This rail bridges two roof crests and holds a clamp that pulls solar module frames onto its top. Heights are from that top; widths are full widths, centred on the centre line.

- Clamp foot: neck 24.5 mm wide; it sweeps a 13.1 mm radius when turned. The toes below sweep 16.1 mm. Their upper faces rise outwards at 20 degrees, to 9.05 mm below the top at their outer edge. To turn, the foot is pressed onto a floor 17.5 mm down. The square corners of its legs, above the neck, then reach 2 mm below the top and sweep a 14 mm radius.
- Roof: crests 22 mm wide, 210 to 350 mm apart; 5.5 mm screws with 16 mm washers.
- Load: 4.5 kN up or down, anywhere between the crests. The clamp also pulls its toes up with 6.25 kN.
- Limits: 450 mm long, 34 mm high, 620 g.

It lives outdoors for 25 years. We need 200,000 a year, at low cost.

The section is the same all along and the clamp may sit anywhere, so I extrude it and saw it to 385 mm. Only the holes are drilled.

Lips 27 mm apart leave the turning neck 0.4 mm a side, and walls 33 mm apart do the same for the toes. The lips' undersides follow the toes' 20 degrees.

Under the floor I have 12.5 mm, which makes the rail 30 mm high. Solid, it would weigh about 860 g. A closed chamber with 1.7 mm plates brings that to about 530 g. Midway on 350 mm the moment is 4,500 × 350 / 4 = 394 N m; with an estimated modulus of 2,310 mm³ that is 170 MPa as a plain beam, and I estimate 212 MPa at the walls' top corners. 6061-T6 yields at 240 MPa.

The flanges are 4 mm thick. Each has five 6 mm holes per end, 17.5 mm apart, for spans from 210 to 350 mm. In between, a screw sits at most 4.4 mm off a crest's middle.

The part in OpenSCAD (millimetres):

```openscad
// Rail: z = 0 under the flanges; the top, from which the brief gives heights, is at z = 30.

$fn = 96;

EDGE_R = 0.4;  // least corner of an extrusion die
RAIL_L = 385;
RAIL_W = 80;
RAIL_H = 30;
FLANGE_T = 4;
FLANGE_R = 2;
ROOT_W = 2;
ROOT_H = 3;
CHANNEL_W = 40;  // over the walls
WALL_T = 3.5;
FLOOR_Z = 12.5;  // top of the raised floor
CHAMBER_W = 35;  // a closed chamber under the floor ties the two flanges together
PLATE_T = 1.7;
MOUTH_W = 27;
LIP_H = 10;
STEP_W = 31;
STEP_H = 2.5;
HOOK_ANGLE = 20;  // the lips are undercut, so that a pull can't close the foot's legs
HOLE_D = 6;  // clearance for 5.5 mm thin-sheet roof screws
HOLE_PITCH = 17.5;
HOLE_COUNT = 5;
HOLE_ROWS = 61;  // between the two rows
HOLES = [for (side = [-1, 1], end = [-1, 1], n = [1:HOLE_COUNT])
    [end * (RAIL_L / 2 - n * HOLE_PITCH), side * HOLE_ROWS / 2]];
eps = 0.01;

// The corners [across, up, radius] of a symmetric section, from those of its right half.
function mirrored(half) = concat(
    half,
    [for (i = [len(half) - 1:-1:0]) [-half[i][0], half[i][1], half[i][2]]]
);

// Height of a lip's underside at y, from the rail's top.
function hook(y) = -LIP_H + (y - MOUTH_W / 2) * tan(HOOK_ANGLE);

WALL_IN = CHANNEL_W / 2 - WALL_T;
RAIL_SECTION = mirrored([
    [RAIL_W / 2, 0, EDGE_R],  // flange
    [RAIL_W / 2, FLANGE_T, FLANGE_R],
    [CHANNEL_W / 2 + ROOT_W, FLANGE_T, 1.5],
    [CHANNEL_W / 2, FLANGE_T + ROOT_H, 3],  // wall
    [CHANNEL_W / 2, RAIL_H, 1],
    [STEP_W / 2, RAIL_H, 0.8],  // step
    [STEP_W / 2, RAIL_H - STEP_H, EDGE_R],
    [MOUTH_W / 2, RAIL_H - STEP_H, 0.6],  // lip
    [MOUTH_W / 2, RAIL_H - LIP_H, 0.6],
    [WALL_IN, RAIL_H + hook(WALL_IN), 0.6],
    [WALL_IN, FLOOR_Z, EDGE_R],  // floor
]);
CHAMBER_SECTION = mirrored([
    [CHAMBER_W / 2, PLATE_T, 2],
    [CHAMBER_W / 2, FLOOR_Z - PLATE_T, 2],
]);

function xy(c) = [c[0], c[1]];
function unit(v) = v / norm(v);

// Points of the arc of radius r that rounds corner p, between the directions d_in and d_out.
function arc(p, d_in, d_out, r) =
    let (
        turn = atan2(cross(d_in, d_out), d_in * d_out),
        centre = p + unit(d_out - d_in) * r / cos(turn / 2),
        start = p - d_in * r * tan(abs(turn) / 2) - centre,
        a = atan2(start[1], start[0]),
        steps = max(2, ceil($fn * abs(turn) / 360))
    )
    [for (i = [0:steps]) centre + r * [cos(a + turn * i / steps), sin(a + turn * i / steps)]];

module section(corners) {
    n = len(corners);
    polygon([
        for (i = [0:n - 1])
            let (
                p = xy(corners[i]),
                before = xy(corners[(i + n - 1) % n]),
                after = xy(corners[(i + 1) % n])
            )
            each arc(p, unit(p - before), unit(after - p), corners[i][2])
    ]);
}

module rail() {
    difference() {
        rotate([90, 0, 90])
            linear_extrude(height = RAIL_L, center = true)
                difference() {
                    section(RAIL_SECTION);
                    section(CHAMBER_SECTION);
                }
        for (p = HOLES)
            translate([p[0], p[1], -eps])
                cylinder(d = HOLE_D, h = FLANGE_T + 2 * eps);
    }
}

rail();
```
